At the tail of a racing quadcopter, a video antenna screws onto a socket in the roof. A small guard plate above the roof should catch the antenna's plug when it is knocked sideways, and give the radio's aerials a place to be tied.

Datum: the aircraft's centre, x right, y forward, in mm.

- M3 screws at (±16.5, −77) and (0, −53), each on a spacer 6 in diameter.
- Socket axis at (0, −68.5). Its nut and the plug are 8 across flats, 9.2 across corners, and must turn freely.
- Rear propellers, 127 in diameter, are centred at (±86.7, −67.7). Stay at least 2 from them.
- Cable ties up to 3.6 wide, to the left, to the right and behind the antenna.
- 5,000 plates a year.

Three screws around one hole suggest a rounded triangle, broad at the tail and narrow at the front. It measures 40.5 x 35 mm and stays more than 3 mm from the propellers.

The guard is a flat plate with a light load, so it is routed from 1.5 mm carbon-reinforced phenolic sheet.

The antenna hole is 10 mm. It clears the nut's corners by 0.4 mm all round, so the nut turns freely. A plug knocked sideways meets the plate after about 0.4 mm, whether a corner or a flat leads, and no longer bends the socket alone.

Two slanted slots, 6.5 x 2.2 mm, lie ahead of the hole to left and right. A third, 5.5 x 2.2 mm, lies behind it and along the tail edge, so that a 3.6 mm tie looped round that edge passes through flat. Running fore and aft, the slot would give this tie an opening only 2.2 mm wide, 1.4 mm too narrow, and the tail spacers would stand in the straight way out to the sides. Over 3.5 mm of material is left ahead of the slot and behind it. The tail screw holes keep 2 mm to the edge.

CAD program (FreeCAD, mm):

```python
"""Antenna plate."""

import math

import FreeCAD as App
import Part
from FreeCAD import Vector

THIN_T = 1.5
M3_HOLE = 3.2
STANDOFF_X = 16.5
TAIL_Y = -77
ANTENNA_Y, ANTENNA_HOLE = -68.5, 10  # clears the SMA socket's nut and the antenna's plug, 8 across flats
ANTENNA_SCREW_Y = -53
ANTENNA_OUTLINE = [(0, -83.5, 40), (21, -80.5, 3.5), (17, -63, 30), (5.3, -54, 3), (4, -48, 4)]
TIE_SIDE_SLOT, TIE_SIDE_AT, TIE_SIDE_ANGLE = (6.5, 2.2), (6.3, -61), -28
TIE_REAR_SLOT, TIE_REAR_Y = (5.5, 2.2), -78.3  # along the tail edge, round which its tie is looped


def pair(x, y):
    return [(-x, y), (x, y)]


def mirrored(half):
    return half + [(-x, y, r) for x, y, r in reversed(half) if x]


ANTENNA_PLACES = [*pair(STANDOFF_X, TAIL_Y), (0, ANTENNA_SCREW_Y)]


def rounded(corners):
    """A polygon with a radius of its own at each corner."""
    points = [Vector(x, y, 0) for x, y, _ in corners]
    arcs = []
    for i, (_, _, r) in enumerate(corners):
        p = points[i]
        back = (points[i - 1] - p).normalize()
        ahead = (points[(i + 1) % len(points)] - p).normalize()
        half_angle = back.getAngle(ahead) / 2
        reach = r / math.tan(half_angle)
        middle = p + (back + ahead).normalize() * (r / math.sin(half_angle) - r)
        arcs.append((p + back * reach, middle, p + ahead * reach))
    edges = []
    for i, (start, middle, end) in enumerate(arcs):
        edges.append(Part.Arc(start, middle, end).toShape())
        edges.append(Part.LineSegment(end, arcs[(i + 1) % len(arcs)][0]).toShape())
    return Part.Face(Part.Wire(edges))


def slot(length, width, x, y, angle=0):
    a, r = (length - width) / 2, width / 2
    edges = [
        Part.LineSegment(Vector(-a, -r, 0), Vector(a, -r, 0)).toShape(),
        Part.Arc(Vector(a, -r, 0), Vector(a + r, 0, 0), Vector(a, r, 0)).toShape(),
        Part.LineSegment(Vector(a, r, 0), Vector(-a, r, 0)).toShape(),
        Part.Arc(Vector(-a, r, 0), Vector(-a - r, 0, 0), Vector(-a, -r, 0)).toShape(),
    ]
    solid = Part.Face(Part.Wire(edges)).extrude(Vector(0, 0, THIN_T))
    solid.Placement = App.Placement(Vector(x, y, 0), App.Rotation(Vector(0, 0, 1), angle))
    return solid


plate = rounded(mirrored(ANTENNA_OUTLINE)).extrude(Vector(0, 0, THIN_T))

left, right = pair(*TIE_SIDE_AT)
cuts = [
    slot(*TIE_SIDE_SLOT, *left, -TIE_SIDE_ANGLE),
    slot(*TIE_SIDE_SLOT, *right, TIE_SIDE_ANGLE),
    slot(*TIE_REAR_SLOT, 0, TIE_REAR_Y),
    Part.makeCylinder(ANTENNA_HOLE / 2, THIN_T, Vector(0, ANTENNA_Y, 0)),
]
for x, y in ANTENNA_PLACES:
    cuts.append(Part.makeCylinder(M3_HOLE / 2, THIN_T, Vector(x, y, 0)))

result = plate.cut(cuts)
Part.show(result)
```
